At the end of a balancer's 50 mm piston rod, this eye passes a pull of up to 36 kN to a crank pin while the rod swings about 190° around it. It holds a spherical roller bearing of 40 × 80 × 23 mm, centred on the pin, with a 50 × 68 × 8 mm shaft seal on each side, one of them carried in a round cover of 90 mm; the rod's shoulder meets it 96 mm from the pin's centre and ends in an M24 thread, 30 mm long with its 19.6 mm undercut. The pin's two supports stand 70 mm apart, and the crank leaves a radius of 63 mm around the pin. The bearing must be regreased in place, in oil mist and steel dust. Yearly need: 300.

Bearing, seals and rod thread set most sizes; the free choices are the metal around them. I take an outer radius of 58 mm, which leaves 5 mm to the crank, and a width of 60 mm, which ends 5 mm short of each support. Beside the bores about 2,200 mm² of iron remains, so 36 kN gives a mean stress of 16 MPa. The rod's undercut is worked harder: 36,000 / 302 = 119 MPa.

The bearing goes in from one side against a shoulder, and the 90 mm cover holds it there. The far seal has its own 68 mm bore. All three bores are cut in one set-up, so seals and bearing run true to each other.

The head tapers in a hollow curve to the shank, where the rod screws in. Two M6 holes, one at the bearing and one beside it, let grease in and out. The first meets the middle of the bearing's outer ring, so the bearing is ordered with a lubrication groove and holes there (suffix W33).

Ductile iron, sand-cast flat around a core, gives this shape with little to mill.

CAD program (CadQuery, mm):

```python
"""Rod eye."""

import math
import cadquery as cq

STOCK = 3  # on every machined face of a casting
DRAFT = math.tan(math.radians(1.1))
POINT = math.tan(math.radians(20))  # drill point of 140 degrees
PITCH = {6: 1, 24: 3}
EYE_BEARING = (40, 80, 23)  # 22208
EYE_SEAL = (50, 68, 8)
EYE_R = 58
EYE_W = 60
EYE_SHANK = 96


def polar(center, radius, angle):
    return center[0] + radius * math.cos(math.radians(angle)), center[1] + radius * math.sin(math.radians(angle))


def outline(height, circles, grow=0.0):
    """The band that runs anticlockwise round circles (x, z, r) at y = height; a negative radius is a hollow bend."""
    circles = [((x, z), r + grow) for x, z, r in circles]
    normals = []
    for (a, r), (b, s) in zip(circles, circles[1:] + circles[:1]):
        dx, dz = b[0] - a[0], b[1] - a[1]
        normals.append(math.degrees(math.atan2(dz, dx) - math.acos((r - s) / math.hypot(dx, dz))))
    band = cq.Workplane("XZ", origin=(0, height, 0))
    for k, (a, r) in enumerate(circles):
        start, end = normals[k - 1], normals[k]
        sweep = (end - start) % 360 if r > 0 else -((start - end) % 360)
        first = polar(a, r, start)
        band = band.lineTo(*first) if k else band.moveTo(*first)
        band = band.threePointArc(polar(a, r, start + sweep / 2), polar(a, r, end))
    return band.close().val()


def tapped(size, depth, sink=(0, 0)):
    """The cutter of a tapped hole down from the origin; sink is the diameter and height of a spot face."""
    core, deep = size - PITCH[size], depth + 2.5 * PITCH[size]
    wide, high = sink
    profile = [(0, -deep - POINT * core / 2), (core / 2, -deep), (core / 2, -depth), (size / 2, -depth), (size / 2, 0)]
    profile += [(wide / 2, 0), (wide / 2, high), (0, high)] if wide else [(0, 0)]
    return cq.Workplane("XZ").polyline(profile).close().revolve(360, (0, 0, 0), (0, 1, 0))


# drafted body, parted at y = 0
end = -EYE_SHANK - STOCK
circles = [(0, 0, EYE_R), (-78, 62, -30), (end + 5, 26, 5), (end + 5, -26, 5), (-78, -62, -30)]
sections = [outline(y, circles, -DRAFT * abs(y)) for y in (-EYE_W / 2, 0, EYE_W / 2)]
eye = cq.Workplane(obj=cq.Solid.makeLoft(sections, True))

# shank
eye = eye.cut(cq.Workplane("YZ", origin=(-EYE_SHANK, 0, 0)).rect(100, 100).extrude(-6))

# cover seat, bearing seat and seal bore, each with its lead-in
side, seat = EYE_W / 2, EYE_BEARING[2] / 2
cover_r, bearing_r, seal_r = 90 / 2, EYE_BEARING[1] / 2, EYE_SEAL[1] / 2
bore = (
    cq.Workplane("XY")
    .polyline([
        (0, -side),
        (cover_r + 1, -side),
        (cover_r, -side + 1),
        (cover_r, -seat),
        (bearing_r + 0.5, -seat),
        (bearing_r, -seat + 0.5),
        (bearing_r, seat),
        (seal_r + 0.5, seat),
        (seal_r, seat + 0.5),
        (seal_r, seat + 19),
        (0, seat + 19),
    ])
    .close()
    .revolve(360, (0, 0, 0), (0, 1, 0))
)
eye = eye.cut(bore)

# grease inlet and outlet
for y in (0, 17):
    eye = eye.cut(tapped(6, 20, sink=(12, 14)).translate((-25, y, 44)))

# rod thread
eye = eye.cut(tapped(24, 35).rotate((0, 0, 0), (0, 1, 0), -90).translate((-EYE_SHANK, 0, 0)))

result = eye
```
